Small copper and nickel-plated parts ride on a flat disc, 524 mm across, that turns at up to 180 degrees a second. They need an edge that keeps them on it without marking or jamming them. The parts are 11 and 20 mm high.

Heights are from the support table beneath, angles from the cell's right, anticlockwise. The disc's top is at 6. The table is 560.6 across and has clearance holes for eight M5 screws from below, on a 544 circle, the first at 22.5 degrees. A sheet drum of 561 bore goes round the outside; four M4 screws come in through it at 45, 135, 225 and 315 degrees, 10.5 high. A diverter will be screwed on top with two M4, at radius 272 and at 184 and 195 degrees.

Soft copper rubs along this edge, so it is acetal, routed from plate. One closed ring has no joints for a part to catch on.

It stands 18 mm high, 12 above the disc. The nuts are lower than that. The 20 mm bodies have their centre at 10 mm and touch the edge at 7, just under its chamfer. To roll over it they would need a push of three times their weight, and the turning disc gives a quarter. Inside it measures 526 mm, which leaves a gap of 1 mm round the disc, too narrow for any part. The upper inner edge has a 5 mm chamfer that sends parts landing on it back toward the disc.

Outside it matches the table at 560.6 mm, so it fits into the drum. The section is 17.3 mm wide and takes blind threads from three sides: M5 from below 11.5 deep, M4 from above 10.5, and M4 from outside 9.5. All are tapped in a jig.

The model, in FreeCAD:

```python
"""Edge ring, about the disc's axis. The top of the support table is at z = 274."""

import math
import FreeCAD as App
import Part
from FreeCAD import Vector

PITCH = {3: 0.5, 4: 0.7, 5: 0.8, 6: 1, 8: 1.25, 16: 2}
TAP_DRILL = {3: 2.5, 4: 3.3, 5: 4.2, 6: 5, 8: 6.8, 16: 14}
SHEET = 1.5
DRUM_D = 564
DISC_D, DISC_T, DISC_TOP = 524, 1.5, 280
GLIDE_T = 4
SUPPORT_T = 15
GLIDE_TOP = DISC_TOP - DISC_T - 0.5
SUPPORT_Z = GLIDE_TOP - GLIDE_T - SUPPORT_T
EDGE_RING_T, EDGE_RING_PCD, EDGE_RING_SLOPE = 18, 544, 5
SUPPORT_TOP = SUPPORT_Z + SUPPORT_T
EDGE_TOP = SUPPORT_TOP + EDGE_RING_T
TABLE_D = DRUM_D - 2 * SHEET - 0.4
DIVERTER_ANGLES = (184, 195)


def polar(r, angle):
    return r * math.cos(math.radians(angle)), r * math.sin(math.radians(angle))


def ring(pcd, count, start=0):
    return [polar(pcd / 2, start + 360 * k / count) for k in range(count)]


def on_z(z, points, out=1):
    """Seats of screws or holes on a face: each is a point and the direction out of the work."""
    return [(Vector(x, y, z), Vector(0, 0, out)) for x, y in points]


def tapped(shape, seats, m, depth):
    holes = []
    for point, out in seats:
        holes.append(Part.makeCylinder(m / 2, depth, point, -out))
        holes.append(Part.makeCylinder(TAP_DRILL[m] / 2, depth + 3 * PITCH[m], point, -out))
    return shape.cut(holes)


EDGE_RING_BOLTS = ring(EDGE_RING_PCD, 8, 22.5)
DIVERTER_BOLTS = [polar(EDGE_RING_PCD / 2, angle) for angle in DIVERTER_ANGLES]
DRUM_SCREW_Z = EDGE_TOP - 7.5


def on_drum(angle, z, r):
    return Vector(*polar(r, angle), z), Vector(*polar(1, angle), 0)


def round_drum(r):
    return [on_drum(45 + 90 * k, DRUM_SCREW_Z, r) for k in range(4)]


bore_r = (DISC_D + 2) / 2
edge = Part.makeCylinder(TABLE_D / 2, EDGE_RING_T, Vector(0, 0, SUPPORT_TOP))
edge = edge.cut(Part.makeCylinder(bore_r, EDGE_RING_T, Vector(0, 0, SUPPORT_TOP)))
edge = edge.cut(Part.makeCone(bore_r, bore_r + EDGE_RING_SLOPE, EDGE_RING_SLOPE,
                              Vector(0, 0, EDGE_TOP - EDGE_RING_SLOPE)))
edge = tapped(edge, on_z(SUPPORT_TOP, EDGE_RING_BOLTS, -1), 5, 11.5)
edge = tapped(edge, on_z(EDGE_TOP, DIVERTER_BOLTS), 4, 10.5)
edge = tapped(edge, round_drum(TABLE_D / 2), 4, 9.5)

result = edge
Part.show(result)
```
